Wanted: the base of a hollow sheet-steel post that carries the sensor head of an autonomous truck.

Datum: the centre of the post's footprint, on top of the shelf that it stands on.
- Post: 204 mm wide and 40 mm deep outside, with steel walls 3 and 4 mm thick, joined permanently to the base.
- Shelf: steel, 276 mm wide, from 38 mm in front of the datum to 80 mm behind, where a cross member rises.
- Shelf threads: four M10, at 121 mm to each side, 18 mm in front and 50 mm behind.
- Cables come up through a shelf opening 70 x 18 mm on the datum.
- The post comes off for transport.
- Load: someone leaning on the head, 300 N fore or aft at 600 mm height.
- Indoors, 300 a year.

Leaning makes 300 N x 600 mm = 180 N m. Over the 68 mm between the front and rear screws that is 2.6 kN, or 1.3 kN per screw.

The rear screws sit 19 mm outside and 30 mm behind the post's corner, a lever of 36 mm, so the plate bends most there. Taking a strip 40 mm wide and 8 mm thick, 1.3 kN x 36 mm / 427 mm³ gives 110 MPa, about half of mild steel's yield. A flat laser-cut plate of 8 mm S235 therefore does the job, and it welds readily to the post's thinner sheets.

The plate is 276 x 106 mm. It follows the shelf's front and sides and stops 12 mm before the cross member. Four 11 mm holes pass the M10 screws from above, beside the post where a key can reach. The cable opening repeats the shelf's 70 x 18 mm, with 7 mm corner radii.

The model, in build123d:

```python
"""Post foot.

The datum, the centre of the post's footprint on top of the shelf, lies at x 0, y 260, z 0; y runs to the rear, z up.
"""

from build123d import *

CLEAR = {3: 3.4, 4: 4.5, 5: 5.5, 6: 6.6, 8: 9, 10: 11, 12: 13.5}
ROUTER_R = 7
SHELF_HALF = 138
SHELF_Y = 222
POST_FOOT_T = 8
POST_FOOT_Y = 240
POST_DEPTH = 40
POST_HOLES = [(x, y) for x in (-121, 121) for y in (242, 310)]
FOOT_WAY = (0, POST_FOOT_Y + POST_DEPTH / 2)
CABLE_WAY = (70, 18)
MAST_FRONT = 360
TIE_T = 20
CENTRE = ((0, 0),)


def level(z=0):
    return Plane.XY.offset(z)


def discs(plane, d, points=CENTRE):
    with BuildSketch(plane) as sketch:
        with Locations(*points):
            Circle(d / 2)
    return sketch.sketch


def pads(plane, w, h, radius=0, points=CENTRE):
    with BuildSketch(plane) as sketch:
        with Locations(*points):
            RectangleRounded(w, h, radius) if radius else Rectangle(w, h)
    return sketch.sketch


def span(plane, u0, u1, v0, v1, radius=0):
    return pads(plane, abs(u1 - u0), abs(v1 - v0), radius, [((u0 + u1) / 2, (v0 + v1) / 2)])


def drill(plane, d, depth, points=CENTRE):
    """Holes from the plane into the work behind it; a negative depth goes the other way."""
    extrude(discs(plane, d, points), -depth, mode=Mode.SUBTRACT)


with BuildPart() as foot:
    extrude(span(level(), -SHELF_HALF, SHELF_HALF, SHELF_Y, MAST_FRONT - TIE_T - 12, 8), POST_FOOT_T)
    extrude(pads(level(), *CABLE_WAY, ROUTER_R, [FOOT_WAY]), POST_FOOT_T, mode=Mode.SUBTRACT)
    drill(level(POST_FOOT_T), CLEAR[10], POST_FOOT_T, POST_HOLES)

result = foot.part
```
